An oil-filled drive housing needs its aft cap. Fin drives hang on the inside, the propeller drive on the outside. Datum: the housing's end face and its axis.

Housing: Ø280, bore 222 for 22 deep, eight M8 threads on a 252 circle, first at 22.5°.

Inside: a 60 mm square core whose end lies 20 in from the datum, with M6 threads at (±20, ±20) and two Ø6 dowels at (0, ±20) that stand out 10.

Outside: a motor tube, bore 104, with a sealed spigot Ø115.9 × 13 and a Ø165 flange for six M6 screws on a 148 circle, first at 0°. With its drive it weighs about 15 kg. An 8 mm motor cable passes at (39, 20).

Oil is 0.5 bar above the sea. Air must escape from the motor tube as it is filled, with the axis level. Sea water outside. Ten a year.

Because oil balances the sea, this cap never sees the depth. Half a bar on Ø222 pushes with 1.9 kN, about 240 N a screw. What matters is that core and motor tube stand true to the housing, so I turn the cap from 6061 and hard anodise it.

A spigot 20 long enters the bore with 0.12 of play and carries a groove for a 3.5 mm O-ring, squeezed 20%. Its end is the core's seat. The flange is 16 thick. From outside, a Ø116 socket 14 deep takes the motor tube, with a 20° lead-in for its O-ring. A floor of 22 mm remains between the two, and the core's four screws pass through it. The dowel holes are Ø6.1 and 12 deep.

Two Ø12 holes at (0, ±46) touch the top and bottom of the tube's bore, so air leaves at the crown and oil drains at the keel. The cable has a Ø14 hole, with a second one opposite.

The model, in build123d:

```python
"""Servo plate. The tail housing's aft cap: it carries the servo core inside and the motor tube outside."""

import math
from build123d import *

TAIL_D = 280
PLATE_OIL_WAYS = (46, 12)  # through the servo plate, at the crown and the keel of the motor tube
TAIL_SEAL_BORE, TAIL_FLANGE, TAIL_SPIGOT, TAIL_PCD = 222, 16, 20, 252
TAIL_GROOVE = (216.4, 4.7)
TAIL_GROOVE_Z = -10
CORE_SCREWS = 20
CORE_DOWELS = 20
DOWEL = (6, 20)
DOWEL_DEPTH = 12
MOTOR_CABLE = (39, 20)
MOTOR_SPIGOT = (116, 13)
MOTOR_PCD = 148
PITCH = {3: 0.5, 4: 0.7, 5: 0.8, 6: 1, 8: 1.25, 10: 1.5, 12: 1.75, 16: 2, 20: 2.5}
CLEAR = {3: 3.4, 4: 4.5, 5: 5.5, 6: 6.6, 8: 9, 10: 11}
DOWN = (Align.CENTER, Align.CENTER, Align.MAX)
FLIP = Rot(0, 180, 0)


def sin(degrees):
    return math.sin(math.radians(degrees))


def cos(degrees):
    return math.cos(math.radians(degrees))


def circle_of(pcd, count, start=0):
    return [(pcd / 2 * cos(start + k * 360 / count), pcd / 2 * sin(start + k * 360 / count)) for k in range(count)]


def corners(x, y, about=(0, 0)):
    return [(about[0] + i * x, about[1] + j * y) for i in (-1, 1) for j in (-1, 1)]


def on_level(points, z):
    return [Pos(x, y, z) for x, y in points]


def core_drill(size, pitch=None):
    return round(size - (pitch or PITCH[size]) + 0.001, 1)


def tapped(places, size, depth, blind=True):
    """Tapped holes that go down from each place; a blind one is drilled three pitches deeper."""
    with Locations(*places):
        Cylinder(size / 2, depth, align=DOWN, mode=Mode.SUBTRACT)
        if blind:
            Cylinder(core_drill(size) / 2, depth + 3 * PITCH[size], align=DOWN, mode=Mode.SUBTRACT)


def drilled(places, d, depth, above=0):
    """Plain holes that go down from each place."""
    with Locations(*[place * Pos(0, 0, above) for place in places]):
        Cylinder(d / 2, depth + above, align=DOWN, mode=Mode.SUBTRACT)


def turned(*section, mode=Mode.ADD):
    """Revolves a half section about Z. Its corners are (diameter, z), or (diameter, z, chamfer)."""
    points = [Vector(corner[0] / 2, corner[1]) for corner in section]
    outline = []
    for k, (point, corner) in enumerate(zip(points, section)):
        beside = points[k - 1], points[(k + 1) % len(points)]
        outline += [point + (other - point).normalized() * corner[2] for other in beside] if len(corner) > 2 else [point]
    with BuildSketch(Plane.XZ) as half:
        with BuildLine():
            Polyline(*outline, close=True)
        make_face()
    revolve(half.sketch, axis=Axis.Z, mode=mode)


def groove(outer, inner, z0, z1):
    turned((inner, z0), (outer, z0), (outer, z1), (inner, z1), mode=Mode.SUBTRACT)


def across(x, offset):
    return [(x, -offset), (x, offset)]


def lead_in(bore, z, way, length=3):
    """Corners of a mouth with 20 degrees of lead for an O-ring; way: from the mouth into the bore."""
    return [(bore + round(0.73 * length, 1), z), (bore, z + way * length)]


TAIL_SCREW_HOLES = circle_of(TAIL_PCD, 8, 22.5)


def tail_cap(*middle):
    """Its origin is on the housing's end, and z points out. middle: the section's corners from the outer face to the inner one."""
    spigot = TAIL_SEAL_BORE - 0.12
    turned((spigot, -TAIL_SPIGOT, 1), (spigot, 0), (TAIL_D, 0, 0.5), (TAIL_D, TAIL_FLANGE, 0.5), *middle)
    groove(TAIL_D, TAIL_GROOVE[0], TAIL_GROOVE_Z - TAIL_GROOVE[1] / 2, TAIL_GROOVE_Z + TAIL_GROOVE[1] / 2)
    drilled(on_level(TAIL_SCREW_HOLES, TAIL_FLANGE), CLEAR[8], TAIL_FLANGE)


MOTOR_FLOOR = TAIL_FLANGE - MOTOR_SPIGOT[1] - 1
CORE_SCREW_HOLES, CORE_DOWEL_HOLES = corners(CORE_SCREWS, CORE_SCREWS), across(0, CORE_DOWELS)
MOTOR_SCREW_HOLES = circle_of(MOTOR_PCD, 6)
MOTOR_CABLE_HOLES, MOTOR_CABLE_D = [MOTOR_CABLE, (-MOTOR_CABLE[0], -MOTOR_CABLE[1])], 14

with BuildPart() as cap:
    tail_cap(*lead_in(MOTOR_SPIGOT[0], TAIL_FLANGE, -1, 2), (MOTOR_SPIGOT[0], MOTOR_FLOOR), (0, MOTOR_FLOOR), (0, -TAIL_SPIGOT))
    tapped(on_level(MOTOR_SCREW_HOLES, TAIL_FLANGE), 6, 15)
    drilled(on_level(CORE_SCREW_HOLES, MOTOR_FLOOR), CLEAR[6], 30)
    drilled([place * FLIP for place in on_level(CORE_DOWEL_HOLES, -TAIL_SPIGOT)], DOWEL[0] + 0.1, DOWEL_DEPTH)
    drilled(on_level(MOTOR_CABLE_HOLES, MOTOR_FLOOR), MOTOR_CABLE_D, 30)
    drilled(on_level(across(0, PLATE_OIL_WAYS[0]), MOTOR_FLOOR), PLATE_OIL_WAYS[1], 30)

result = cap.part
```
